Each driven axle of a small rail bogie runs in two sealed 6002 bearings, 32 mm across and 9 mm wide, next to a 5 mm side plate. A cross shaft uses the same housing with one bearing at each end. Six per carriage make 1,800 a year.

Datum: the plate's inner face; plus is outward, away from the rail. The bearing pair lies from -15 to +3 mm. A sprocket turns beyond +6 mm; its hub is 25 mm across, and its teeth and chain keep beyond +12 mm. The wheel's back is at -19.5 mm, with a 24 mm boss that reaches -17. A motor of 100 mm diameter can come within 85 mm of the cross shaft, centre to centre.

The rail pushes a wheel up with 230 N and outward with 350 N; the resulting line of force crosses the axle at about +2 mm. Bearings must be replaceable. The plate can be bored, and screws are reached from outside. Damp air.

A 5 mm plate is too thin to seat 18 mm of bearings, so a flanged sleeve carries them through it. It is turned from 6061-T6, which stands damp air uncoated and keeps the bogie light.

The outward push decides which way round it goes. A lip with a 28 mm opening, from +3 to +6 mm, backs the outer ring, so the 350 N runs through solid metal. The flange lies on the plate's inner face and presses against it under the same load, and its three M4 screws only hold it in place. A groove at the mouth takes a circlip, which keeps the pair from creeping inward and lets it be changed.

The bearing bore is 31.98 mm for a light press. A 37.96 mm pilot centres the housing in the plate's 38 mm bore. The flange is 56 mm across, which leaves 7 mm to the motor. The mouth ends at -18.5 mm, 1 mm short of the wheel's back.

CAD program (CadQuery, mm):

```python
"""Bearing housing. z runs outward from the rail's centre; the plate's inner face is at z = 44."""

import cadquery as cq

CHEEK_Y = 44
HUB_END = 27
HEAD_L = 2
SPACER_W = 3
SLIP = 0.04
BEARING_D = 32
BEARING_W = 9
SEAT_FIT = 0.02
SEAT_D, SEAT_MOUTH, SEAT_LIP_D, FLANGE_D, FLANGE_T, FLANGE_PCD = 38, 25.5, 28, 56, 6, 48
CLIP_D = 33.7
CLIP_GROOVE = 1.3
BEARING_Y = HUB_END + HEAD_L
LIP_Y = BEARING_Y + 2 * BEARING_W
SPROCKET_Y = LIP_Y + SPACER_W
BREAK = 0.5  # lead-in chamfer

r, pilot, bore, flange = SEAT_D / 2, (SEAT_D - SLIP) / 2, (BEARING_D - SEAT_FIT) / 2, CHEEK_Y - FLANGE_T

housing = (
    cq.Workplane("XZ")
    .polyline([
        (bore + BREAK, SEAT_MOUTH),
        (r - BREAK, SEAT_MOUTH),
        (r, SEAT_MOUTH + BREAK),
        (r, flange),
        (FLANGE_D / 2, flange),
        (FLANGE_D / 2, CHEEK_Y),
        (pilot, CHEEK_Y),
        (pilot, SPROCKET_Y - BREAK),
        (pilot - BREAK, SPROCKET_Y),
        (SEAT_LIP_D / 2, SPROCKET_Y),
        (SEAT_LIP_D / 2, LIP_Y),
        (bore, LIP_Y),
        (bore, SEAT_MOUTH + BREAK),
    ])
    .close()
    .revolve(360, (0, 0, 0), (0, 1, 0))
)

clip_groove = cq.Workplane("XY").workplane(offset=BEARING_Y).circle(CLIP_D / 2).extrude(-CLIP_GROOVE)

flange_holes = (
    cq.Workplane("XY")
    .workplane(offset=flange)
    .polarArray(FLANGE_PCD / 2, -90, 360, 3)
    .circle(4 / 2)
    .extrude(FLANGE_T)
)

result = housing.cut(clip_groove).cut(flange_holes)
```
